Three free-swinging blades cut the grass under our robotic mower, and this disc carries them at 2,800 rpm, either way round. Heights are from the blades' underside, up positive.

The blades are 0.9 thick and pivot at radius 63, 120° apart. Each reaches 28 from its pivot and pulls outward with 23 N. Their shoulder screws seat at 1.3 and thread into M4 metal inserts, 6 long and 5 across without their knurls, which are set into the plastic with heat. A blade that hits a stone must be able to fold right in.

The disc hangs on an aluminium hub, 40 across, underside at -1, with three M4 threads on a 29 circle in line with the blades. A steel cap, 45 across and 1 thick, goes under those screws. Above is a guard with its roof at 16 and a ring, radius 30 to 32, hanging down to 8; keep grass from getting past it to the motor. The guard's wall leans in, from radius 101 at -6 to 93.5 at the roof. Wet grass and stones; 60,000 a year.

The blades must fold beneath the disc, yet the hub lies lower than they do. So the disc is dished: a 3 mm web at height 4, with a cone down to the hub's face. A folded blade reaches in to radius 35, and the cone at that height is at 29.

Each pivot has an 11 mm boss, which leaves 3 mm of plastic round the insert. It ends at 1.3, so the screw seats on the insert and the blade keeps 0.4 of play. Low ribs guard the bosses, with a curved fin beside each.

A collar centres the disc on the hub, and a recess shields the cap's edge. On top, a ring of 28.8 radius rises to 11, inside the guard's ring and overlapping it by 3, as a labyrinth against grass. The upturned rim at radius 73 stiffens the web.

PA6-GF30 is tough enough for stones and moulds in a plain two-part tool.

The part in build123d (millimetres):

```python
"""Blade disc."""

import math
from build123d import *

WALL = 3
RIB_DRAFT = math.tan(math.radians(0.6))
CLEAR = 4.4
BOSS = 8
COVE, ROOT = WALL / 2, WALL / 4                         # radii where the walls of a moulding meet, and at the roots of its ribs and bosses
DISC_R = 73
BLADE_R = 63
BLADE_ANGLES = (70, 190, 310)
CAP_D = 45
CAP_PCD = 29
HUB_D = 40


def oblong(x0, x1, y0, y1, r=0):
    return [(x0, y0, r), (x1, y0, r), (x1, y1, r), (x0, y1, r)]


def polar(r, degrees, x=0, y=0):
    return x + r * math.cos(math.radians(degrees)), y + r * math.sin(math.radians(degrees))


def corners_of(outline, grow, z):
    """Each corner (x, y, radius) of an outline that has grown: where its arc starts and ends, its centre and its sweep."""
    points = [Vector(c[0], c[1], z) for c in outline]
    hand = math.copysign(1, sum(a.X * b.Y - a.Y * b.X for a, b in zip(points, points[1:] + points[:1])))
    for k, point in enumerate(points):
        a, b = (point - points[k - 1]).normalized(), (points[(k + 1) % len(points)] - point).normalized()
        out_a, out_b = Vector(a.Y, -a.X) * hand, Vector(b.Y, -b.X) * hand
        corner = point + (out_a + out_b) * (grow / (1 + out_a.dot(out_b)))
        turn = math.atan2(a.cross(b).Z, a.dot(b))
        r = max(outline[k][2] + grow * hand * math.copysign(1, turn), 0.3) if outline[k][2:] and outline[k][2] else 0
        reach = r * math.tan(abs(turn) / 2)
        yield corner - a * reach, corner + b * reach, corner - a * reach + Vector(-a.Y, a.X) * math.copysign(r, turn), math.degrees(turn) if r else 0


def edges_of(corners):
    for (start, end, centre, sweep), following in zip(corners, corners[1:] + corners[:1]):
        if sweep:
            yield Edge.make_three_point_arc(start, centre + (start - centre).rotate(Axis.Z, sweep / 2), end)
        if (following[0] - end).length > 1e-5:
            yield Edge.make_line(end, following[0])


def face(outline, grow=0, z=0):
    return Face(Wire(edges_of(list(corners_of(outline, grow, z)))))


def pad(outline, z0, z1, grow0=0, grow1=None, on=Plane.XY, edge=0):
    """An outline raised from z0 to z1 with draft: it has grown by grow0 at z0 and by grow1 at z1. edge rounds the end at z1."""
    if grow1 is None:
        solid = Solid.extrude(face(outline, grow0, z0), (0, 0, z1 - z0))
    else:
        low, high = list(corners_of(outline, grow0, z0)), list(corners_of(outline, grow1, z1))
        faces = [face(outline, grow0, z0), face(outline, grow1, z1)]
        for a, b, next_a, next_b in zip(low, high, low[1:] + low[:1], high[1:] + high[:1]):
            if a[3] and math.hypot(a[2].X - b[2].X, a[2].Y - b[2].Y) < 1e-6:
                faces.append(Face.revolve(Edge.make_line(a[a[3] < 0], b[a[3] < 0]), abs(a[3]), Axis(a[2], (0, 0, 1))))
            elif a[3]:
                faces.append(Face.make_surface_from_curves(next(edges_of([a])), next(edges_of([b]))))
            if (next_a[0] - a[1]).length > 1e-5:
                faces.append(Face(Wire.make_polygon([a[1], next_a[0], next_b[0], b[1]])))
        solid = Solid(Shell(faces))
    if edge:
        solid = solid.fillet(edge, solid.edges().filter_by_position(Axis.Z, z1 - 1e-4, z1 + 1e-4).filter_by(lambda e: e.bounding_box().size.Z < 1e-3)).solid()
    return solid if on is Plane.XY else solid.transform_shape(on.reverse_transform)


def box(x0, x1, y0, y1, z0, z1):
    return pad(oblong(x0, x1, y0, y1), z0, z1)


def turned(section, x=0, y=0, on=Plane.XY, grow=0):
    """A section (radius, height, corner) turned about the upright through x, y."""
    solid = Solid.revolve(face(section, grow).rotate(Axis.X, 90), 360, Axis.Z).translate((x, y, 0))
    return solid if on is Plane.XY else solid.transform_shape(on.reverse_transform)


def peg(x, y, z0, z1, d0, d1=None, on=Plane.XY):
    """A round post or hole from z0 to z1, d0 across at z0 and d1 at z1."""
    return turned([(0, z0), (d0 / 2, z0), ((d1 or d0) / 2, z1), (0, z1)], x, y, on)


def boss(x, y, tip, root, d=BOSS, on=Plane.XY):
    """A drafted boss, d across at its tip."""
    return peg(x, y, tip, root, d, d + 2 * RIB_DRAFT * abs(root - tip), on)


def band(outline, z0, z1, width0, width1=None):
    """A wall along an outline."""
    return pad(outline, z0, z1, width0 / 2, width1 and width1 / 2).cut(pad(outline, z0, z1, -width0 / 2, width1 and -width1 / 2))


def remove(*solids):
    add(list(solids), mode=Mode.SUBTRACT)


def creases(solid, way, where=None):
    """The edges at which two faces meet sharply: on a ridge (way 1) or in a corner (way -1). where picks among them by their middle."""
    first = {}
    for side in solid.faces():
        for edge in side.edges():
            other, run = first.setdefault(edge, (side, edge))
            if other is not side and (where is None or where(run @ 0.5)):
                a, b = other.normal_at(run @ 0.5), side.normal_at(run @ 0.5)
                if a.get_angle(b) > 15 and way * a.cross(b).dot(run % 0.5) > 0:
                    yield run


def coved(solid, radius, where=None):
    """With its inside corners filled."""
    return solid.fillet(radius, list(creases(solid, -1, where))).solid()


def level(z):
    return lambda p: abs(p.Z - z) < 0.01


def footed(solid, z, radius=ROOT, way=1):
    """What stands on a flat face at z (way 1) or hangs from it (way -1), with a radius round its foot."""
    plate = box(-500, 500, -500, 500, z - way * 200, z)
    return coved(solid.fuse(plate).solid(), radius, level(z)).cut(plate).solid()


HUB_FOOT = -1
DISC_Z = 4
BLADE_SEAT = 1.3            # the bosses stand this far over the blades' underside

floor, cap = HUB_FOOT - WALL, CAP_D / 2 + 0.2
fin = pad([(42, 19.2, 0.7), (54, 26, 30), (65, 25, 0.7), (65, 26.8, 0.7), (53.6, 27.8, 31.8), (41.1, 20.8, 0.7)], DISC_Z + 1, BLADE_SEAT + 0.2)
with BuildPart() as disc:
    add(turned([(0, floor), (cap, floor), (cap, floor - 2), (cap + 1.5, floor - 2), (31, DISC_Z, 2), (DISC_R - 4, DISC_Z), (DISC_R - 3.8, DISC_Z - 1), (DISC_R - 0.2, DISC_Z - 1, 1), (DISC_R, DISC_Z + 8), (DISC_R - 2.2, DISC_Z + 8),
                (DISC_R - 2.5, DISC_Z + WALL, COVE), (29, DISC_Z + WALL, COVE), (28.8, DISC_Z + 7), (27.2, DISC_Z + 7), (27, DISC_Z), (23.4, HUB_FOOT, COVE), (22, HUB_FOOT, 0.5), (21.8, HUB_FOOT + 3), (HUB_D / 2 + 0.1, HUB_FOOT + 3),
                (HUB_D / 2 + 0.1, HUB_FOOT), (0, HUB_FOOT)]))
    for a in BLADE_ANGLES:      # a boss for each blade, in a low guard rib, and a curved fin beside it
        x, y = polar(BLADE_R, a)
        guard = band([(71, -17, 1), (71, 17, 1), (52, 13, 5), (52, -13, 5)], DISC_Z - 1.6, DISC_Z + 1, 1.6).intersect(peg(0, 0, 0, 9, 2 * DISC_R - 6))[0]
        add([boss(x, y, BLADE_SEAT, DISC_Z + 1, 11), footed(boss(x, y, DISC_Z + 7, DISC_Z + 1, 11), DISC_Z + WALL), guard.rotate(Axis.Z, a), fin.rotate(Axis.Z, a)])
    remove(*(peg(*polar(BLADE_R, a), 0, BLADE_SEAT + 7.5, 5) for a in BLADE_ANGLES), *(peg(*polar(CAP_PCD / 2, a), floor - 1, HUB_FOOT + 1, CLEAR) for a in BLADE_ANGLES))

result = disc.part
```
